An optical sensor has to confirm which of 24 equally spaced vial positions a turning spindle has reached, and which of them is home. Please design the code wheel for it.

From the spindle's axis: the hub has a centring spigot 11 mm across and 1 high on a flat face 24 across, with two M3 threads at 8.5 radius, opposite each other. Home lies on the line through those threads, on the left when you look down on that face with the hub's set screw toward you. The sensor's fork straddles the wheel with a 5 mm gap and reaches in to a radius of 15.5. Everything turns inside a 40 mm bore.

The spindle turns at up to 90°/s and carries no load through the wheel. Solvent vapour may be present. We build 2,000 a year.

The wheel only has to block light, stay flat and not rust. Stainless 304 sheet, 0.8 thick, does that and leaves 2.1 on each side in the sensor's gap. Every feature goes through the sheet, so one laser cut makes the part.

The disc is 39 across, which leaves 0.5 all round in the bore. Its 24 slots are 1.5 wide and run from the rim in to a radius of 14.5, deeper than the fork reaches. Between them at least 1.8 of metal remains at the slots' inner ends.

The home slot is 2.5 wide instead of 1.5, and runs in to a radius of 14. At a radius of 17 and 90°/s the edge moves at 27 mm/s, so an ordinary slot lasts 56 ms and home 94 ms. One sensor can tell them apart.

An 11.1 hole centres the wheel on the spigot, and two 3.4 holes take the screws. They also let the wheel go on half a turn round, which would put home 12 positions out, so it must be fitted with the wide slot on the left when the hub's set screw faces the fitter.

The part in build123d (millimetres):

```python
"""Carousel wheel."""

from math import cos, radians, sin
from build123d import *

ADD = Mode.ADD
CUT = Mode.SUBTRACT
AXES = {"X": Vector(1, 0, 0), "Y": Vector(0, 1, 0), "Z": Vector(0, 0, 1)}


def ring(radius, count, first=0, about=(0, 0)):
    """Points evenly round a circle."""
    turns = [radians(first + 360 * k / count) for k in range(count)]
    return [(about[0] + radius * cos(a), about[1] + radius * sin(a)) for a in turns]


M3 = 3.4
VIALS = 24
WHEEL = 0.8
WHEEL_SCREWS = ring(8.5, 2)


def spot(axis, uv, w):
    u, v = uv[:2]
    return Vector({"X": (w, u, v), "Y": (u, w, v), "Z": (u, v, w)}[axis])


def seats(axis, points, w, way=1):
    """Places on the face at w whose z points along the axis (way 1) or against it (way -1)."""
    across = AXES["Y" if axis == "X" else "X"]
    return [Location(Plane(spot(axis, p, w), across, AXES[axis] * way)) for p in points]


def rods(axis, points, d, span, mode=ADD):
    with Locations(*seats(axis, points, min(span))):
        Cylinder(d / 2, abs(span[1] - span[0]), align=(Align.CENTER, Align.CENTER, Align.MIN), mode=mode)


def holes(axis, points, d, span):
    rods(axis, points, d, span, CUT)


radius = 19.5
count = VIALS

with BuildPart() as wheel:
    rods("Z", [(0, 0)], 2 * radius, (0, WHEEL))
    holes("Z", [(0, 0)], 11.1, (0, WHEEL))
    holes("Z", WHEEL_SCREWS, M3, (0, WHEEL))
    with PolarLocations(radius, count, 180):
        Box(10, 1.5, 3, mode=CUT)
    with Locations((-radius, 0)):
        Box(11, 2.5, 3, mode=CUT)

result = wheel.part
```
